- The rear caster of an indoor robot is too tall to bolt under the floor plate. This part holds it higher, through a 70 mm hole in that plate.
- Datum, mm: the caster's swivel axis, and the top of the floor plate.
- Caster: top plate 50 square, its upper face 11.7 above the floor plate; four M4 screws from below on a 38 square.
- Floor plate: M4 nuts at 49 to each side, 18 ahead and behind.
- Battery packs stand from 60 outward on both sides.
- Load: 152 N upward at the wheel, which trails 18 off the axis in any direction.
- Quantity: 100 a year.

A hat section does this in one piece: a top above the caster, two short legs, and two feet on the floor plate. It is laser-cut from 2 mm 5052-H32, bent four times and anodised.

The legs are 78 mm apart outside, which clears the 50 mm caster plate. The feet end 56 mm from the axis, 4 mm short of the packs. The part is 56 mm long, enough to surround both screw patterns.

The wheel's trail loads one pair of caster screws more than the other: 38 N from the weight and 2,736/76 = 36 N from the offset, so 74 N each. On the 18 mm from screw to leg that is 1,332 N mm. Half the top, less one nut hole, has 15 mm³, so the stress is 88 MPa against a yield of 193.

The caster's screws come from below, so the top has 5.4 mm holes for pressed-in M4 nuts; the feet have 4.5 mm clearance holes.

CAD program (CadQuery, mm):

```python
"""Caster riser. The caster's swivel axis stands at x = 0, y = 185; the top of the floor plate is at z = 63.3."""

import cadquery as cq

SKIN = 1.2
PLATE = 2
FLOOR_T = 2.5
CLEAR = {2: 2.4, 2.5: 2.9, 3: 3.4, 4: 4.5}  # clearance holes
CLINCH_HOLE = {3: 4.2, 4: 5.4}
HEM_Z = 62
TAB_Z = HEM_Z - 2 * SKIN
FLOOR_Z = TAB_Z + SKIN + FLOOR_T
CASTER_Y = 185
CASTER_HEIGHT = 75
CASTER_HOLES = 38
RISER_X = 39

top, feet = CASTER_HEIGHT + PLATE, FLOOR_Z + PLATE
inner_x, foot_x = RISER_X - PLATE, RISER_X + 17
r = PLATE  # inside bend radius
outer_r = r + PLATE

riser = (
    cq.Workplane("XZ", origin=(0, CASTER_Y, 0))
    .moveTo(0, top)
    .lineTo(RISER_X - outer_r, top)
    .tangentArcPoint((RISER_X, top - outer_r), relative=False)
    .lineTo(RISER_X, feet + r)
    .tangentArcPoint((RISER_X + r, feet), relative=False)
    .lineTo(foot_x, feet)
    .lineTo(foot_x, FLOOR_Z)
    .lineTo(inner_x + outer_r, FLOOR_Z)
    .tangentArcPoint((inner_x, FLOOR_Z + outer_r), relative=False)
    .lineTo(inner_x, CASTER_HEIGHT - r)
    .tangentArcPoint((inner_x - r, CASTER_HEIGHT), relative=False)
    .lineTo(0, CASTER_HEIGHT)
    .close()
    .extrude(28, both=True)
    .mirror("YZ", union=True)
)
riser = riser.faces("<X or >X").edges("|Z").fillet(3)
riser = (
    riser.faces(">Z")
    .workplane(origin=(0, CASTER_Y, top))
    .rarray(CASTER_HOLES, CASTER_HOLES, 2, 2)
    .hole(CLINCH_HOLE[4])
    .faces(">Z")
    .workplane(origin=(0, CASTER_Y, top))
    .rarray(2 * RISER_X + 20, 36, 2, 2)
    .hole(CLEAR[4])
)

result = riser
```
